- Job: holds a pool cleaner's wheel and its retaining washer on a plastic stub axle. The owner undoes it with a coin or a broad screwdriver.
- Thread: the axle is tapped M8 × 1.25, 20 mm deep from its end face.
- Washer: 3 mm thick, 27 mm outside, 8.4 mm hole, lying on that end face.
- Room: the wheel's bore round the head is 28 mm. The tyre's side is 5.6 mm outboard of the washer, and nothing may stand out past it.
- Load: 30 N pull along the axis. The wheel runs on bearings and puts almost no torque on the part.
- Environment: chlorinated water, grit, sun.
- Quantity: 60,000 a year.

An owner will undo this often, and the thread it enters is plastic. A steel screw started askew would cut that thread, so this one is acetal too.

The head is 24 mm across and 4 mm high, domed, and stays 1.6 mm inside the tyre's side. A slot 21 mm long and 1.8 mm wide at its floor takes a thin coin.

The shank is 20 mm long, so 17 mm enters the axle behind the washer. A core about 3 mm across runs up from the tip and stops 1 mm under the head, which evens out the wall and limits sinking. About 25 mm² remains at the thread's root: 30 N gives 1.2 MPa.

The blank is injection moulded with a tapered shank, then turned and threaded on a lathe. That leaves no mould seam across the thread. The thread runs out within the first 3 mm under the head, inside the washer, so that the head seats before the screw binds in the axle.

The model, in FreeCAD:

```python
"""Hub screw."""

import math

import FreeCAD as App
import Part
from FreeCAD import Vector

HUB_THREAD = 8
HUB_SCREW_L = 20
HUB_SCREW_HEAD = 24


def pad_outline(z, length, width, radius):
    x, y = length / 2, width / 2
    i, j = x - radius, y - radius
    d = radius * math.sqrt(0.5)
    return Part.Wire([
        Part.LineSegment(Vector(-i, -y, z), Vector(i, -y, z)).toShape(),
        Part.Arc(Vector(i, -y, z), Vector(i + d, -j - d, z), Vector(x, -j, z)).toShape(),
        Part.LineSegment(Vector(x, -j, z), Vector(x, j, z)).toShape(),
        Part.Arc(Vector(x, j, z), Vector(i + d, j + d, z), Vector(i, y, z)).toShape(),
        Part.LineSegment(Vector(i, y, z), Vector(-i, y, z)).toShape(),
        Part.Arc(Vector(-i, y, z), Vector(-i - d, j + d, z), Vector(-x, j, z)).toShape(),
        Part.LineSegment(Vector(-x, j, z), Vector(-x, -j, z)).toShape(),
        Part.Arc(Vector(-x, -j, z), Vector(-i - d, -j - d, z), Vector(-i, -y, z)).toShape(),
    ])


r, shank = HUB_SCREW_HEAD / 2, HUB_THREAD / 2
points = [(0, 4), (0, -1), (1.4, -1), (1.6, -HUB_SCREW_L), (shank - 0.8, -HUB_SCREW_L),
          (shank, 0.8 - HUB_SCREW_L), (shank, 0), (r, 0), (r - 0.1, 2.2)]
outline = Part.makePolygon([Vector(x, 0, z) for x, z in points])

# The domed top is level at the axis, so its centre lies on the axis
rim, rise = r - 0.1, 4 - 2.2
dome = (rim**2 + rise**2) / (2 * rise)
half = math.asin(rim / dome) / 2
top = Part.Arc(
    Vector(rim, 0, 2.2),
    Vector(dome * math.sin(half), 0, 4 - dome + dome * math.cos(half)),
    Vector(0, 0, 4),
).toShape()
profile = Part.Face(Part.Wire(outline.Edges + [top]))
screw = profile.revolve(Vector(0, 0, 0), Vector(0, 0, 1), 360)

# Driver slot, widening upwards by 2 degrees a side
depth = 3
grow = depth * math.tan(math.radians(2))
slot = Part.makeLoft([
    pad_outline(1.7, HUB_SCREW_HEAD - 3, 1.8, 0.5),
    pad_outline(1.7 + depth, HUB_SCREW_HEAD - 3 + 2 * grow, 1.8 + 2 * grow, 0.5 + grow),
], True, True)
screw = screw.cut(slot)

result = screw
Part.show(result)
```
